The front lip of a floor robot's suction squeegee has to let the water film in while it closes the suction channel against the floor. It lies against the hollow face of a steel web of 560 mm radius that spans 86 degrees and ends 24 mm above the floor, under a top plate 55 mm above the floor; M5 threaded holes stand 38 mm up, at 7, 20, 29 and 37 degrees to each side of the middle, and a 22 mm high band clamps the lip there. It is dragged over wet, detergent-washed floors at 4 km/h and wears out, so beyond the 400 a year for new machines there will be spares.

A wearing part that lies flat until it is clamped needs no mould. I cut it from 3 mm natural gum rubber sheet, which is soft and bends easily to follow the floor, and let the web give it its curve. Flat, it is about 863 mm long and 54 mm high, which leaves 1 mm under the top plate. Below the web 24 mm hang free to bend.

It spans 88.5 degrees, so each end runs about 12 mm past the web. Eight 6 mm holes clear the M5 screws.

Eight round notches in the lower edge, about 9 mm wide and 5.5 mm high, let water and air in. Together they open some 330 mm². They lie between the screws. Holes and notches are symmetrical about the middle, so a worn blade can be turned face about and used again.

CAD program (FreeCAD, mm):

```python
"""Front blade."""

from math import cos, radians, sin

import FreeCAD as App
import Part
from FreeCAD import Vector

FRONT_ARC = (-35, 560)
BEAM_LOW = 55
BLADE_T = 3
BAND_Z = 38
FRONT_SPAN = (86, 88.5, 83)
FRONT_SCREWS = (-37, -29, -20, -7, 7, 20, 29, 37)
BLADE_NOTCHES = (-33, -24, -14, -4, 4, 14, 24, 33)


def polar(r, angle, z=0):
    return Vector(r * cos(radians(angle)), r * sin(radians(angle)), z)


def hoop(r, t, span, low, high, drilled):
    """A strip rolled about z, with its middle toward +y: drilled holes are (degrees, z, d)."""
    axis = Vector(0, 0, 1)
    base = Vector(0, 0, low)
    strip = Part.makeCylinder(r + t, high - low, base, axis, span)
    strip = strip.cut(Part.makeCylinder(r, high - low, base, axis))
    strip.rotate(Vector(0, 0, 0), axis, 90 - span / 2)
    reach = t + 2
    holes = [
        Part.makeCylinder(d / 2, 2 * reach, polar(r - reach, 90 + angle, z), polar(1, 90 + angle))
        for angle, z, d in drilled
    ]
    return strip.cut(holes)


result = hoop(
    FRONT_ARC[1] - BLADE_T,
    BLADE_T,
    FRONT_SPAN[1],
    0,
    BEAM_LOW - 1,
    [*[(a, BAND_Z, 6) for a in FRONT_SCREWS], *[(a, 1, 9) for a in BLADE_NOTCHES]],
)
Part.show(result)
```
